- Holds apart the two inner meshes of a wedge-shaped oil mist filter, which the fan's suction presses together.
- Datum: underside of the filter's mouth frame. There the meshes' facing sides are 74.3 mm apart, and each leans inward 4° going down.
- Five stand in each filter: three at 0 and ±88 mm along it, where the meshes have upright rows of solid nodes 4 mm wide, and one against each end wall.
- The mouth frame's lips and tabs reach 21 mm down. Rivet tails stand on the end walls from 436 mm down.
- The trough's floor is 451 mm down. Oil about 21 mm deep runs along it to a drain at one end.
- Load: 1,800 Pa on both meshes. The busiest rib serves a strip 93 mm wide.
- It is wet with coolant oil all its life.
- 4,500 a year.

The rib is a strut between two sloping meshes, and it must not dam the oil below. I make it a tapered channel in 0.6 mm galvanised DX51D, laser cut and bent, 70.8 mm wide at the top and 16.3 mm at the foot, so both lips lie flat on the meshes.

Each mesh pushes with 1,800 × 0.093 × 0.39 = 65 N, or 0.17 N per mm of height. At its widest the web would buckle at about π² × 210,000 × 0.6³ / 12 / 70.8² = 7 N/mm, so thin sheet is ample.

The lips are 8 mm deep. Beside the bend that leaves 6.8 mm of flat, which covers the meshes' 4 mm nodes for spot welding.

The rib runs from 25 to 415 mm below the mouth frame. The top clears the frame's lips by 4 mm. The foot stays 36 mm above the trough's floor, so oil passes under it to the drain, and it clears the rivet tails.

The model, in build123d:

```python
"""Filter rib. Five of them hold the inner meshes apart against the suction; oil runs on under their feet.

It is drawn lying on its web: y = 0 is the underside of the mouth frame, and -y is down.
"""

from math import cos, radians, tan
from build123d import *

THIN = 0.6
NEAR, FAR = SIDES = (-1, 1)
WEDGE_W = 114
TAPER = 4
PAD_T = 8
BARRIER_T = 2
PACK_T = 2 * THIN + 2 * PAD_T + BARRIER_T
RIB_SPAN = (25, 415)
RIB_LIP = 8
FROM_X = (Align.MIN, Align.CENTER)


def flange(edge, toward, length, height, t, angle=90, leg=None):
    """A flange that starts at the middle of a sheet's edge; a negative angle folds it down."""
    axis = Axis((0, 0, 2 * t), (0, -1, 0)) if angle > 0 else Axis((0, 0, -t), (0, 1, 0))
    with BuildPart() as p:
        with BuildSketch(Plane.YZ):
            Rectangle(length, t, align=(Align.CENTER, Align.MIN))
        revolve(axis=axis, revolution_arc=abs(angle))
        add(Box(height - 2 * t, leg or length, t, align=(*FROM_X, Align.MIN), mode=Mode.PRIVATE).rotate(axis, abs(angle)))
    return Pos(*edge) * Rot(Z=toward) * p.part


def wedge_half(drop):
    return WEDGE_W / 2 - drop * tan(radians(TAPER))


inset = THIN + PACK_T
span = RIB_SPAN
lip = RIB_LIP

(a, b), (top, foot) = span, (wedge_half(drop) - (inset + 2 * THIN) / cos(radians(TAPER)) for drop in span)
with BuildPart() as p:
    with BuildSketch():
        Polygon((top, -a), (-top, -a), (-foot, -b), (foot, -b), align=None)
    extrude(amount=THIN)
    for s in SIDES:
        add(flange((s * (top + foot) / 2, -(a + b) / 2), 90 - s * (90 + TAPER), b - a - 2, lip, THIN))

result = p.part
```
